- The outside of a 125 V mains plug: what the hand holds, what insulates, and what meets the outlet.
- Room: 25 mm wide, 28 high, 50 long behind the outlet's face.
- Datum: that face and the cable's axis. Two blades, 6.35 x 1.5, leave it 6.35 to either side and 4.5 below the axis; a 4.75 pin leaves it 7.4 above.
- Inside lies a nylon plate from 2.3 to 5.5 mm behind the face, 17 wide. A PVC filler follows, at most 18.8 wide at 5.5 and narrowing to 9.1 across at 32.
- From there the 6.4 mm PVC jacket of the cable runs out alone.
- Load: 133 N on the cable, which must not reach the crimps; the plug is pulled out by this part, and the cable bends at its exit.
- Yearly: 2,000,000.

Soft black PVC, moulded over the wired insides, bonds to filler and jacket and needs no fasteners.

The body is about 22 mm wide, 24.5 high and 48 long. It covers the nylon plate with 2.3 mm at the face. Its section is wide at the blades and narrower over the pin, so the hand can feel which way up it is.

Behind a plain 4.5 mm band, 15 ribs at 1.6 mm pitch give grip. Their grooves are only 0.4 mm deep, to keep cover over the filler. The grip tapers by 1° a side.

A 6.5 mm shoulder runs into the neck, which tapers to spread the cable's bending: from 11.5 mm across at 35 mm behind the face to 8.4 at its mouth, at 48. With both taken as solid PVC, it is there (8.4 / 6.4)^4 = 3 times as stiff as the cable. A plain 11.5 mm neck would be (11.5 / 6.4)^4 = 10 times as stiff to its end, and the cable would bend sharply at its mouth. The body holds 16 mm of bare jacket: if it took the whole pull, 133 N / (π x 6.4 x 16) = 0.41 MPa. Parting lies at the widest line, with draft on the flanks above and below.

The model, in FreeCAD:

```python
"""Plug body."""

from math import cos, radians, sin, tan
import FreeCAD as App
import Part
from FreeCAD import Vector

DRAFT, SIDE_DRAFT, EDGE = 0.5, 2, 0.5
CABLE_D = 6.4
BLADE_W, BLADE_T, BLADE_OUT, BLADE_PITCH, BLADE_Z = 6.35, 1.5, 17, 12.7, -4.5
PIN_D, PIN_OUT, PIN_OFFSET = 4.75, 21.4, 11.9
PIN_Z = BLADE_Z + PIN_OFFSET
BRIDGE_X = -5.5
BRIDGE_T = 3.2
BRIDGE_W = 17
BRIDGE_WALL = 1.3
BRIDGE_R = 2
PLUG_JACKET_X = -27
PLUG_CROWN = [(11, 0), (10, 3.5), (7.5, 6), (5.7, 9.3), (3.2, 12), (0, 13)]
PLUG_BELLY = [(11, 0), (10.8, -4.3), (10.4, -8.3), (8.2, -10.9), (4.2, -11.4), (0, -11.5)]
PLUG_BAND, PLUG_TAPER, RIBS, RIB_PITCH, RIB_DEPTH = 4.5, 1, 15, 1.6, 0.4
SHOULDER_L, SHOULDER_FULLNESS, PLUG_NECK_D, PLUG_MOUTH_D, PLUG_L = 6.5, 0.6, 11.5, 8.4, 48  # the neck tapers to its mouth, to spread the cable's bending
PLUG_INNER = [(BRIDGE_X, 1.6, 1), (-8.5, 1.6, 1), (-11, 1.7, 0.8), (-15, 1.7, 0.8), (-21, 2, 0.6), (-28, 2, 0.6), (-32, 1.2, 0)]  # x, inset, fullness
PLUG_FLUTE = [(3, -7.5, -17, 4), (-12, -6.8, -26, 6)]  # z, front, rear, width
INNER_R = 1.5
GATE_W, GATE_H, GATE_STUB = 2, 1.2, 0.5
BRIDGE_GATE = App.Placement(
    Vector(BRIDGE_X, 0, BLADE_Z - BLADE_W / 2 - BRIDGE_WALL),
    App.Rotation(Vector(1, 0, 0), Vector(0, -1, 0), Vector(0, 0, -1)),
)
PLUG_INNER_GATE = App.Placement(
    Vector(BRIDGE_X - GATE_W * 0.8, PLUG_CROWN[0][0] - PLUG_INNER[0][1] - GATE_STUB, 0),
    App.Rotation(Vector(0, 0, -1), Vector(-1, 0, 0), Vector(0, 1, 0)),
)


def both_sides(half):
    """An outline from its half at +y."""
    return half + [(-y, z) for y, z in reversed(half) if y]


def outline(z, arcs):
    """A closed wire at z, of arcs (x, y, radius, start angle, end angle) and the lines that join them."""
    points = [
        [Vector(x + r * cos(radians(a)), y + r * sin(radians(a)), z) for a in (start, (start + end) / 2, end)]
        for x, y, r, start, end in arcs
    ]
    edges = []
    for k, arc in enumerate(points):
        edges.append(Part.LineSegment(points[k - 1][2], arc[0]).toShape())
        edges.append(Part.Arc(*arc).toShape())
    return Part.Wire(edges)


def spline(points, start, end):
    """A cubic spline that passes the points at unit steps, with the derivatives start and end at its ends."""
    inner = list(points)
    for _ in range(40):
        inner[0] = (points[0] * 3 + start - inner[1]) * 0.5
        for k in range(1, len(points) - 1):
            inner[k] = (points[k] * 6 - inner[k - 1] - inner[k + 1]) * 0.25
        inner[-1] = (points[-1] * 3 - end - inner[-2]) * 0.5
    poles = [points[0], points[0] + start * (1 / 3), *inner[1:-1], points[-1] - end * (1 / 3), points[-1]]
    curve = Part.BSplineCurve()
    curve.buildFromPolesMultsKnots(
        poles, [4] + [1] * (len(points) - 2) + [4], [float(k) for k in range(len(points))], False, 3
    )
    return curve.toShape()


def flute(rows):
    """A trough under an inner moulding, between line and neutral. It runs out to the rear, so that the second shot sweeps the air from it."""
    sections = []
    for z, front, rear, width in rows:
        x1, x2, y = front - INNER_R, rear + INNER_R, width / 2 - INNER_R
        sections.append(outline(z, [
            (x1, y, INNER_R, 0, 90),
            (x2, y, INNER_R, 90, 180),
            (x2, -y, INNER_R, 180, 270),
            (x1, -y, INNER_R, 270, 360),
        ]))
    return Part.makeLoft(sections, True)


def stub(gate):
    width = GATE_W + GATE_STUB
    box = Part.makeBox(GATE_H + GATE_STUB, width, 2 * GATE_STUB, Vector(-GATE_STUB / 2, -width / 2, -GATE_STUB))
    box.Placement = gate * box.Placement
    return box


def bridge_blank():
    side, low, top = BRIDGE_W / 2, BLADE_Z - BLADE_W / 2 - BRIDGE_WALL, BLADE_Z + BLADE_W / 2 + BRIDGE_WALL
    r = PIN_D / 2 + BRIDGE_WALL
    sections = []
    for height in (0, BRIDGE_T):
        inset = height * tan(radians(2 * DRAFT))
        convex, concave = BRIDGE_R - inset, BRIDGE_R + inset
        sections.append(outline(height, [
            (0, PIN_Z, r - inset, 0, 180),
            (-r - BRIDGE_R, top + BRIDGE_R, concave, 0, -90),
            (-side + BRIDGE_R, top - BRIDGE_R, convex, 90, 180),
            (-side + BRIDGE_R, low + BRIDGE_R, convex, 180, 270),
            (side - BRIDGE_R, low + BRIDGE_R, convex, 270, 360),
            (side - BRIDGE_R, top - BRIDGE_R, convex, 0, 90),
            (r + BRIDGE_R, top + BRIDGE_R, concave, 270, 180),
        ]))
    blank = Part.makeLoft(sections, True, True)
    # drawn with y to the right and z up
    blank.Placement = App.Placement(Vector(BRIDGE_X, 0, 0), App.Rotation(Vector(1, 1, 1), 120))
    return blank


def plug_section(x, inset=0, fullness=1):
    """The grip's outline, drawn in by inset; at a fullness of 0 it has become the neck's circle."""
    halves = []
    for half, up in ((PLUG_CROWN, 1), (PLUG_BELLY, -1)):
        points = [Vector(0, y, z) for y, z in both_sides(half)]
        points = [p * ((fullness * p.Length + (1 - fullness) * PLUG_NECK_D / 2 - inset) / p.Length) + Vector(x, 0, 0) for p in points]
        lean, step = -tan(radians(SIDE_DRAFT)), (points[1] - points[0]).Length
        halves.append(spline(points, Vector(0, lean, up) * step, Vector(0, lean, -up) * step))
    return Part.Wire(halves)


def plug_shape():
    slope, rear = tan(radians(PLUG_TAPER)), PLUG_BAND + RIBS * RIB_PITCH
    rib = [(0, 0), (0.2, RIB_DEPTH), (0.4, RIB_DEPTH), (0.6, 0)]  # share of the pitch, depth
    rows = [(0, EDGE), (EDGE, 0), *((PLUG_BAND + (k + share) * RIB_PITCH, depth) for k in range(RIBS) for share, depth in rib), (rear, 0)]
    inset = lambda back: max(back - PLUG_BAND, 0) * slope
    grip = Part.makeLoft([plug_section(-back, depth + inset(back)) for back, depth in rows], True, True)
    shoulder = Part.makeLoft(
        [plug_section(-rear - share * SHOULDER_L, inset(rear), fullness) for share, fullness in ((0, 1), (0.5, SHOULDER_FULLNESS), (1, 0))],
        True, False, False, 8,
    )
    profile = Part.makePolygon([
        Vector(x, y, 0)
        for x, y in [(-rear, 0), (-rear, PLUG_NECK_D / 2), (-rear - SHOULDER_L, PLUG_NECK_D / 2),
                     (EDGE - PLUG_L, PLUG_MOUTH_D / 2), (-PLUG_L, CABLE_D / 2), (-PLUG_L, 0), (-rear, 0)]
    ])
    neck = Part.Face(profile).revolve(Vector(0, 0, 0), Vector(1, 0, 0), 360)
    mouth = [e for e in neck.Edges if abs(e.CenterOfMass.x - (EDGE - PLUG_L)) < 1e-4]
    neck = neck.makeFillet(EDGE, mouth)
    return grip.fuse(shoulder).fuse(neck)


def wired_bridge(length=PLUG_L):
    """Bridge, terminals and cable, as they stand in the first mould, whose load bar is relieved for the bridge's stub."""
    blades = [
        Part.makeBox(BLADE_OUT - BRIDGE_X, BLADE_T, BLADE_W, Vector(BRIDGE_X, y - BLADE_T / 2, BLADE_Z - BLADE_W / 2))
        for y in (BLADE_PITCH / 2, -BLADE_PITCH / 2)
    ]
    earth_pin = Part.makeCylinder(PIN_D / 2, PIN_OUT - BRIDGE_X, Vector(BRIDGE_X, 0, PIN_Z), Vector(1, 0, 0))
    cable = Part.makeCylinder(CABLE_D / 2, length + PLUG_JACKET_X, Vector(-length, 0, 0), Vector(1, 0, 0))
    return bridge_blank().fuse([stub(BRIDGE_GATE), *blades, earth_pin, cable])


def gate_flat():
    """A drafted flat on the first shot's flank. It sinks the gate, so that the stub leaves 1 of PVC under the grip's grooves."""
    y, height = PLUG_INNER_GATE.Base.y, PLUG_CROWN[-1][1]
    top = y - height * tan(radians(2 * DRAFT))
    corners = [(y, 0), (top, -height), (2 * y, 0), (top, height), (y, 0)]
    return Part.Face(Part.makePolygon([Vector(0, *c) for c in corners])).extrude(Vector(-PLUG_L, 0, 0))


def plug_inner_shape():
    inner = Part.makeLoft([plug_section(*row) for row in PLUG_INNER], True, True)
    return inner.cut(flute(PLUG_FLUTE)).cut(gate_flat())


def plug_first_shot(length=PLUG_L):
    return wired_bridge(length).fuse(plug_inner_shape()).fuse(stub(PLUG_INNER_GATE))


shape = plug_shape()
first_shot = plug_first_shot()

result = shape.cut(first_shot).removeSplitter()
Part.show(result)
```
